Two identical pieces, 4,000 a year, are to close into the hollow wall that separates two rows of cells in a battery box; design that piece. With x from the box's middle, y from its front face and heights from its underside, the wall's faces stand at x ±11, it rises from the floor at 1.5 mm to 190, and it runs from a steel post ending at y 118 to the cells' rear stop at y 695. Cells slide along both faces over a thin insulating sheet stuck to them, so no seam may stand proud, and with both rows clamped at 2.9 kN the whole wall carries 2.9 kN of pull between post and stop.

A tube 22 mm wide and 188.5 mm high can't be folded from one sheet, as the press brake's punch would be shut inside. Two L-shaped pieces avoid that, and each needs a single bend.

Each piece has a web 187 mm high and a flange 22 mm wide. One stands upside down, so each web ends against the other's flange. The flange covers the web's edge and ends flush with its outer face. Both seams then lie at the outer corners, where a torch reaches them and the weld can be dressed flat for the insulating sheet.

I use 1.5 mm DC01, laser cut. The piece is 577 mm long, to fill the space between post and stop. The flange has thirteen windows of 26 × 11 mm. Beside a window about 293 mm² of steel remain, and half the wall's pull gives 1,450 / 293 = 5 MPa, so the thin sheet is ample.

The model, in build123d:

```python
"""Divider half. Two of these, one upside down, are welded into a closed wall.
The origin is the middle of the wall: x 0, y 406.5 and height 95.75 in the box."""

from build123d import *

SHEET = 1.5
BAY_L = 585
BAY_FRONT = 110
BAY_Z = 190
DIVIDER_W = 22
BAY_REAR = BAY_FRONT + BAY_L
POST_T = 8
RAIL_Y = BAY_FRONT + POST_T


def folded(t, *points):
    """Section of sheet t thick, bent along its centre line."""
    with BuildSketch() as section:
        with BuildLine():
            FilletPolyline(*points, radius=1.5 * t)
        trace(line_width=t)
    return section.sketch


wall, top = (SHEET - DIVIDER_W) / 2, (BAY_Z - SHEET) / 2
with BuildPart() as half:
    with BuildSketch(Plane.XZ):
        add(folded(SHEET, (wall, SHEET - top), (wall, top - SHEET / 2), (DIVIDER_W / 2, top - SHEET / 2)))
    extrude(amount=(BAY_REAR - RAIL_Y) / 2, both=True)
    with BuildSketch():
        with Locations((0.5, 0)), GridLocations(0, 44.5, 1, 13):
            RectangleRounded(11, 26, 4)
    extrude(amount=BAY_Z, mode=Mode.SUBTRACT)

result = half.part
```
